A tray rides above the gripper on one hand of a picking robot. Two ribs, 40 mm apart, hold it to the upright bracket behind the gripper. Design the rib; 24 a year.

Datum: the bracket's front face, and the gripper's axis, with heights above that axis. The bracket is 3 mm thick and takes one M3 × 12 screw per rib from behind, 44 mm up. The tray's 3 mm plate lies on top of the rib, its underside 60 mm up; its M3 × 8 screws come down 7 and 57 mm ahead of the bracket. The plate ends 71 mm ahead.

The gripper's round body, 75 mm across, reaches 39 mm ahead of the bracket, and the rib must pass over it. The tray carries 1 kg, at worst in a front corner, 141 mm to the side of the middle between the ribs. Weight out here costs the wrist dearly.

All the rib's contacts lie in one upright plane, so it is cut flat from 8 mm 6061. That thickness lets M3 threads go into its edges with 2.5 mm of metal on each side. It is drilled in a jig and anodised dark grey.

The rib is 63 mm long. Its lower edge falls only from 39 to 37 mm above the axis, and passes the gripper's round body at about 3 mm. On top it touches the plate only at two feet, round the two screws; between them it is cut away to a beam about 11 mm deep, which saves weight.

Load is no issue there. With 1 kg in the corner, the nearer rib takes 9.8 N × 161/40 = 39 N, and the beam sees under 15 MPa.

The single screw into the bracket sits 5 mm above the heel's lower edge. The same load pulls it with 39 N × 71/5 = 550 N, or about 110 MPa in an M3.

The part in CadQuery (millimetres):

```python
"""Tray rib. Up is -x, from the gripper's axis at x = 0; forward is z, with the bracket's front face at z = 85; y = 0 is the rib's own middle."""

import math
import cadquery as cq

PITCH = {2.5: 0.45, 3: 0.5, 4: 0.7, 5: 0.8, 6: 1, 8: 1.25, 10: 1.5, 12: 1.75, 16: 2}

ADAPTER_END = 82
BRACKET = 3
TRAY_LEVEL = -60


def tap(plane, origin, points, d, length, grip):
    """The threads that a set of screws goes into."""
    pitch = PITCH[d]
    depth = math.ceil(length - grip + 1.5 * pitch)
    thread = cq.Workplane(plane, origin=origin).pushPoints(points).circle(d / 2).extrude(depth)
    core = cq.Workplane(plane, origin=origin).pushPoints(points).circle((d - pitch) / 2).extrude(depth + 2 * pitch)
    return thread.union(core)


def corner(x, z):
    return cq.selectors.NearestToPointSelector((x, 0, z))


back = ADAPTER_END + BRACKET
result = (
    cq.Workplane("XZ", origin=(0, -4, 0))
    .polyline([(TRAY_LEVEL, back), (-39, back), (-36, 148), (TRAY_LEVEL, 148), (TRAY_LEVEL, 136), (-47, 136), (-49, 102), (TRAY_LEVEL, 102)])
    .close()
    .extrude(-8)
    .edges(corner(-36, 148)).fillet(20)
    .edges(corner(-47, 136)).fillet(8)
    .edges(corner(-49, 102)).fillet(4)
    .cut(tap("XY", (0, 0, back), [(-44, 0)], 3, 12, BRACKET))
    .cut(tap("YZ", (TRAY_LEVEL, 0, 0), [(0, 92), (0, 142)], 3, 8, 3))
)
```
